Air at up to 8.6 bar crosses the joint between a pump's valve and its centre section, and this part keeps the passages apart. From the centre of the joint, the valve has three slots 14 mm wide and 6 mm high at heights 0 and ±12 mm, and 4 mm pilot holes at ±37 mm. The centre section's face has 8 mm ports at the same three heights. It also has two open channels, 4.2 mm wide, which this part must cover. One runs from (0, 37) through (0, 28), (13.5, 16) and (13.5, 0) to (23, 0); the other is the same turned by 180°. Four 1/4 in screws at ±18.5 by ±25.5 mm press with 1.7 kN each. The metal faces will stand 1.25 mm apart. Oily or damp air passes. One per pump, 4,000 a year.

The seal has to cover open channels as well as surround holes, so a flat sheet is simpler than a set of O-rings. It is 1.5 mm nitrile, which resists oil, cut on a steel-rule die. Closing to 1.25 mm squeezes it by 17%.

The outline follows the passages. A 39 mm wide middle covers the channels' bends, a tongue 20 mm wide and 90 mm high surrounds the pilot holes, and ears 60 mm across cover the channel ends at 23 mm. Rounded lugs take the screws.

The slots are 8 mm high, so they span both the valve's 6 mm slots and the other face's 8 mm ports. The pilot holes are 5 mm across, so squeezed rubber doesn't choke the 4 mm passages. That still leaves 4 mm webs between the slots, wide enough to cut cleanly and to seal.

The model, in CadQuery:

```python
"""Valve gasket."""

import cadquery as cq

PORT_PITCH = 12
PORT_D = 8
PILOT_Z = 37
PILOT_D = 4
GASKET_T = 1.5
FLANGE_W = 39
FLANGE_H = 90
TONGUE_W = 20
EAR_W = 60
LUG_R = 6.5
SCREW_X = 18.5
SCREW_Z = 25.5
SCREW_HOLE = 7
WINDOW_L = 14


def valve_face(thickness):
    """The outline that valve flange, gasket and pad share."""
    flange = cq.Workplane("XY").rect(FLANGE_W, 2 * SCREW_Z).extrude(thickness)
    tongue = (
        cq.Workplane("XY")
        .rect(TONGUE_W, FLANGE_H)
        .extrude(thickness)
        .edges("|Z")
        .fillet(6)
    )
    ears = cq.Workplane("XY").slot2D(EAR_W, 2 * LUG_R - 2).extrude(thickness)
    lugs = (
        cq.Workplane("XY")
        .pushPoints([(0, SCREW_Z), (0, -SCREW_Z)])
        .slot2D(2 * SCREW_X + 2 * LUG_R, 2 * LUG_R)
        .extrude(thickness)
    )
    # inner corners between the ears and the flange sides
    body = (
        flange.union(ears)
        .edges("|Z")
        .filter(lambda e: abs(e.Center().x) < FLANGE_W / 2 + 0.1 and abs(e.Center().y) < LUG_R)
        .fillet(2)
    )
    return body.union(tongue).union(lugs)


screw_holes = (
    cq.Workplane("XY")
    .rarray(2 * SCREW_X, 2 * SCREW_Z, 2, 2)
    .circle(SCREW_HOLE / 2)
    .extrude(GASKET_T)
)
windows = (
    cq.Workplane("XY")
    .rarray(1, PORT_PITCH, 1, 3)
    .slot2D(WINDOW_L, PORT_D)
    .extrude(GASKET_T)
)
pilot_holes = (
    cq.Workplane("XY")
    .pushPoints([(0, PILOT_Z), (0, -PILOT_Z)])
    .circle(PILOT_D / 2 + 0.5)
    .extrude(GASKET_T)
)

result = valve_face(GASKET_T).cut(screw_holes).cut(windows).cut(pilot_holes)
```
